Front plate that joins two piston rods to the table of a pneumatic slide and carries the customer's gripper. Heights are from the slide's base, widths from its centre.
- Rods at ±25, height 16: M8 ends reaching 11.5 mm ahead of the plate's rear face, each with a round nut 22 x 7 flush with its end, which clamps the plate against a 20 x 3 collar behind it. Rods may sit 0.7 mm off centre. Nothing may stand out of the front.
- The table's front face takes two M8x16 cap screws at ±23.5, height 50.5, and two 4 mm dowels at ±13, height 52.
- Gripper: M6 at ±40, heights 10 and 50; 12 mm centring sleeves on the centre line at the same heights, each round an M8 thread.
- Rods push with 295 N each. A 2.7 kg gripper pulls forward with about 1.4 kN when the slide hits its stop.
- Stay within 104 wide and 60 high.
- 1,500 a year.

This is a flat plate with holes from two sides, so I mill it from 6061 flat bar and anodise it: 103 × 58.5 × 12 mm.

The thickness follows from the nuts. A counterbore 24 mm wide and 7.5 mm deep hides each one and leaves a 4.5 mm floor. The hole in that floor is 9.5 mm, so an M8 rod can sit 0.75 mm off centre before it is clamped.

The worst moment is at the table screws, when the stop is hit. With the gripper's pull at mid-height it is 1,400 × 20.5 + 589 × 34.5 = 49 N m. Taking all the holes out of that section leaves about 42 mm of width, so 49,000 / (42 × 12² / 6) = 49 MPa, low for 6061-T6.

Screw heads sink 9.2 mm. The lower sleeve seat is round; the upper is a slot 14 mm long, so two sleeves never fight over their spacing.

The model, in CadQuery:

```python
"""Yoke. Its rear face on z = 0; y is the height over the slide's base."""

from math import radians, tan
import cadquery as cq

MOUTH = 0.3
CORNER = 1.8  # chamfer along the upper corners
POINT = 140  # drill point
M6 = (6, 1, 5)
M8 = (8, 1.25, 6.8)
M8_CLEAR = 9
DOWEL_D = 4
DOWEL_IN = 5
SEAT_D = 12
BORE_Y = 25
BORE_Z = 16
YOKE_T, YOKE_W, YOKE_Z, YOKE_FOOT = 12, 103, (1, 59.5), 0.6
YOKE_M6_Y, YOKE_ROWS = 40, (10, 50)
YOKE_SLOT_L, YOKE_SEAT_DEEP, YOKE_SEAT_MOUTH = 14, 3, 0.2  # the upper seat is a slot, 12 H7 across, for the second centring sleeve
YOKE_SCREW_Y, YOKE_SCREW_Z, YOKE_SINK_D, YOKE_SINK = 23.5, 50.5, 14.5, 9.2
YOKE_DOWEL_Y, YOKE_DOWEL_Z = 13, 52
COUPLING_D = 24
COUPLING_DEEP, COUPLING_HOLE = 7.5, 9.5  # oversize, so that each rod centres itself before it is clamped
BASE = cq.Plane(origin=(0, 0, 0), xDir=(-1, 0, 0), normal=(0, 0, -1))
TOP = cq.Plane(origin=(0, 0, YOKE_T), xDir=(1, 0, 0), normal=(0, 0, 1))
SIDES = (-1, 1)


def bores(plane, points, *steps, mouth=MOUTH, point=False):
    """Stepped holes: (diameter, depth) from the face inward, a chamfer at the mouth, and a drill's point or a flat floor."""
    corners, top = [(0, 0), (steps[0][0] / 2 + mouth, 0)], mouth
    for d, depth in steps:
        corners += [(d / 2, -top), (d / 2, -depth)]
        top = depth
    corners.append((0, -top - point * d / 2 / tan(radians(POINT / 2))))
    bore = cq.Workplane("XZ").polyline(corners).close().revolve(360, (0, 0), (0, 1)).val()
    return cq.Workplane(plane).pushPoints(points).eachpoint(lambda loc: bore.moved(loc), True)


def reamed(d, ream, drill):
    """Steps of a blind reamed hole."""
    return (d, ream), (round(d - 0.2, 1), drill)


DOWEL_SLIP = reamed(DOWEL_D + 0.02, DOWEL_IN + 0.3, DOWEL_IN + 0.9)


def yoke_outline():
    """Corners (across, height) of the yoke."""
    y, (low, high) = YOKE_W / 2, YOKE_Z
    half = [(y - YOKE_FOOT, low), (y, low + YOKE_FOOT), (y, high - CORNER), (y - CORNER, high)]
    return half + [(-a, b) for a, b in reversed(half)]


yoke = (
    cq.Workplane("XY")
    .polyline(yoke_outline())
    .close()
    .extrude(YOKE_T)
    .faces("|Z")
    .edges()
    .chamfer(MOUTH)
)
yoke = yoke.cut(
    bores(TOP, [(side * YOKE_M6_Y, row) for side in SIDES for row in YOKE_ROWS], (M6[0], YOKE_T))
)

# upper seat, with its mouth
slot = (
    cq.Workplane(TOP)
    .center(0, YOKE_ROWS[1])
    .slot2D(YOKE_SLOT_L, SEAT_D, 90)
    .extrude(-YOKE_SEAT_DEEP)
)
slot_mouth = cq.selectors.BoxSelector(
    (-SEAT_D / 2 - 1, YOKE_ROWS[1] - YOKE_SLOT_L / 2 - 1, YOKE_T - 0.1),
    (SEAT_D / 2 + 1, YOKE_ROWS[1] + YOKE_SLOT_L / 2 + 1, YOKE_T + 0.1),
    boundingbox=True,
)
yoke = yoke.cut(slot).edges(slot_mouth).chamfer(YOKE_SEAT_MOUTH)

yoke = (
    yoke.cut(
        cq.Workplane(TOP)
        .pushPoints([(0, row) for row in YOKE_ROWS])
        .circle(M8[0] / 2)
        .extrude(-YOKE_T)
    )
    .cut(bores(TOP, [(0, YOKE_ROWS[0])], (SEAT_D, YOKE_SEAT_DEEP), mouth=YOKE_SEAT_MOUTH))
    .cut(
        bores(
            TOP,
            [(side * YOKE_SCREW_Y, YOKE_SCREW_Z) for side in SIDES],
            (YOKE_SINK_D, YOKE_SINK),
            (M8_CLEAR, YOKE_T),
        )
    )
    .cut(
        bores(
            TOP,
            [(side * BORE_Y, BORE_Z) for side in SIDES],
            (COUPLING_D, COUPLING_DEEP),
            (COUPLING_HOLE, YOKE_T),
        )
    )
    .cut(bores(BASE, [(side * YOKE_DOWEL_Y, YOKE_DOWEL_Z) for side in SIDES], *DOWEL_SLIP, point=True))
)

result = yoke
```
